In a robot arm's joint, this part covers ten screw heads and helps to keep dust and splashes out of the gap between a turning flange and the fixed housing, yet it must move aside so that an open spanner reaches the heads. Measured from the flange's outer face (z = 0), the flange is 115.5 mm across and 3.5 mm thick; the heads stand on a 100 mm circle, 8.1 mm across corners, up to z = 7.1, of which the lowest 0.8 mm is a captive washer 8 mm across; the housing's mouth is a 112.6 mm bore from z = 8.5 to 20, where other screw heads fill the inner 109 mm above z = 15; and a removable rubber ring, 112.4 mm in bore and 4.6 mm wide when free, will press between this part and the mouth's face. The flange turns at up to 180°/s against the part without grease, and 4,500 are needed a year.

The part rubs dry at 3.14 rad/s × 57 mm = 0.18 m/s, so I turn it from PTFE tube.

Its sleeve is 112.4 mm outside, slides in the 112.6 mm mouth and reaches z = 13, which is 4.5 mm inside. The 109.5 mm bore passes both sets of screw heads.

A lip 114.9 mm across and 0.9 mm thick lies over the flange. It ends at z = 4.5, which leaves 4.0 mm for the 4.6 mm rubber ring. The squeezed rubber presses the lip down and takes up its 0.1 mm of clearance.

With the rubber rolled away, the ring slides back 4 mm until the lip meets the mouth. That opens 4.1 mm over the flange, and the heads, 3.6 mm high with their washers, are free. Between washer and lip the spanner has 4.1 - 0.8 = 3.3 mm, so it must be a slim one, 3 mm thick.

The model, in FreeCAD:

```python
"""Large slide ring."""

import FreeCAD as App
import Part
from FreeCAD import Vector

flange_d, flange_t = 115.5, 3.5
mouth_d, slide_bore, slide_top = 112.6, 109.5, 13  # slide ring and its room
EASE = 0.3
SLIDE_LIP = 1
RUB = 0.1

sleeve, lip, z = mouth_d - 2 * RUB, flange_d - 0.6, flange_t

# A section to revolve about z, through (diameter, z)
corners = [
    (slide_bore, z + RUB),
    (lip, z + RUB),
    (lip, z + SLIDE_LIP),
    (sleeve, z + SLIDE_LIP),
    (sleeve, slide_top - EASE),
    (sleeve - 2 * EASE, slide_top),
    (slide_bore, slide_top),
]
points = [Vector(d / 2, 0, h) for d, h in corners]
section = Part.Face(Part.makePolygon(points + points[:1]))

result = section.revolve(Vector(0, 0, 0), Vector(0, 0, 1), 360)
Part.show(result)
```
